This node joins three carbon rods in the lattice wheel of a small drone, next to the ring it rolls on.

From the node's centre, with z along the wheel's axle, the rods run toward:

- A: (-0.588, 0.809, 0), a 103 mm rod to the next node;
- B: (-0.267, -0.808, 0.525), toward the hub side;
- C: (0.410, -0.258, -0.875), to the ring.

All are solid, 2 mm in diameter, and end 2.5 to 3 mm from the centre. Rod A is fitted when the nodes at both its ends are already fixed. Rod C carries up to about 200 N along its length in a hard landing. The node is at the edge of a wheel that also flies, so it must be light. The lab needs 100 a year.

Rod A decides the most. With both nodes fixed it cannot be pushed endways into two blind sockets, so its bore runs right through this node. The rod slides in from behind and on into the far node.

The three rods stand 111 to 120 degrees apart and lie in no common plane. Laser-sintered PA12 forms them in one piece with no tooling.

Each socket is 13 mm long, tapering from 6.2 to 5.2 mm outside. About 10.5 mm of rod is in glue, which puts the bond at 3 MPa under 200 N. The bores are 2.3 mm with flared mouths, because epoxy takes up the play on the jig.

Thin sockets alone would bend at their roots when a rod is knocked sideways. A 2 mm web in the corner between each pair braces those roots for very little mass. A 6.8 mm ball fills the centre.

The model, in build123d:

```python
"""Left rim node."""

import math
from itertools import combinations
from build123d import *

BOND = 0.3
LEAD_IN = 0.3
SECTORS = 5
SECTOR = 360 / SECTORS
FOOT_R, FOOT_ANGLE = 240, 17
RIM_R, RIM_H, RIM_ANGLE = 224, 46.5, 22
FORK_R, FORK_H = 180, 101
ROD_D = 2
ROD_STOP = 2.5  # from a node's centre to the end of its rod
SOCKET_L, SOCKET_ROOT, SOCKET_TIP = 13, 6.2, 5.2
NODE_D, WEB_T, WEB_L = 6.8, 2, 12.5
SPOKE_D = 4
SPOKE_STOP = 3.5
SLEEVE_D, SLEEVE_L = 6.4, 26
SPOKE_WINDOW = 2.6  # the spoke and sleeve sizes serve other nodes; this one has no spoke
UP = (Align.CENTER, Align.CENTER, Align.MIN)


def polar(r, angle, z=0):
    return Vector(r * math.cos(math.radians(angle)), r * math.sin(math.radians(angle)), z)


def toward(way, origin=(0, 0, 0)):
    return Plane(origin, z_dir=way)


FORK = polar(FORK_R, 0, FORK_H)
RIM = {hand: polar(RIM_R, hand * RIM_ANGLE, RIM_H) for hand in (1, -1)}
NEXT_RIM = {hand: polar(RIM_R, hand * (SECTOR - RIM_ANGLE), RIM_H) for hand in (1, -1)}
FOOT = {hand: polar(FOOT_R, hand * FOOT_ANGLE) for hand in (1, -1)}


def socket_bore(d, start, mouth):
    """A bonded socket along z, with a lead-in at its mouth."""
    r = (d + BOND) / 2
    with BuildPart() as bore:
        with BuildSketch(Plane.XZ):
            Polygon((0, start), (r, start), (r, mouth - LEAD_IN), (r + 2 * LEAD_IN, mouth + LEAD_IN), (0, mouth + LEAD_IN), align=None)
        revolve(axis=Axis.Z)
    return bore.part


def lattice_node(ways, through=None, spoke=None):
    """Tapered sockets and the webs between them. A rod that closes a mesh slides in from behind, so its bore runs through."""
    ways = [way.normalized() for way in ways]
    bores = [socket_bore(ROD_D, -SOCKET_L if k == through else ROD_STOP, SOCKET_L) for k in range(len(ways))]
    spoke_bore = socket_bore(SPOKE_D, SPOKE_STOP, SLEEVE_L)
    with BuildPart() as node:
        with Locations(Plane((0, 0, 0), x_dir=ways[1], z_dir=ways[1].cross(ways[2]))):
            Sphere(NODE_D / 2)
        with Locations(*map(toward, ways)):
            Cone(SOCKET_ROOT / 2, SOCKET_TIP / 2, SOCKET_L, align=UP)
        for a, b in combinations(ways, 2):
            plane = Plane((0, 0, 0), x_dir=a, z_dir=a.cross(b))
            with BuildSketch(plane):
                Polygon((0, 0), (WEB_L, 0), polar(WEB_L, a.get_angle(b)), align=None)
            extrude(amount=WEB_T / 2, both=True)
        if spoke:
            with Locations(toward(spoke)):
                Cylinder(SLEEVE_D / 2, SLEEVE_L, align=UP)
                add(spoke_bore, mode=Mode.SUBTRACT)
            with Locations(spoke * SLEEVE_L):
                Box(SLEEVE_L, 2 * SLEEVE_D, SPOKE_WINDOW, mode=Mode.SUBTRACT)
        for way, bore in zip(ways, bores):
            with Locations(toward(way)):
                add(bore, mode=Mode.SUBTRACT)
    return node.part


hand = 1
through = 0

result = lattice_node([p - RIM[hand] for p in (NEXT_RIM[hand], FORK, FOOT[hand])], through)
```
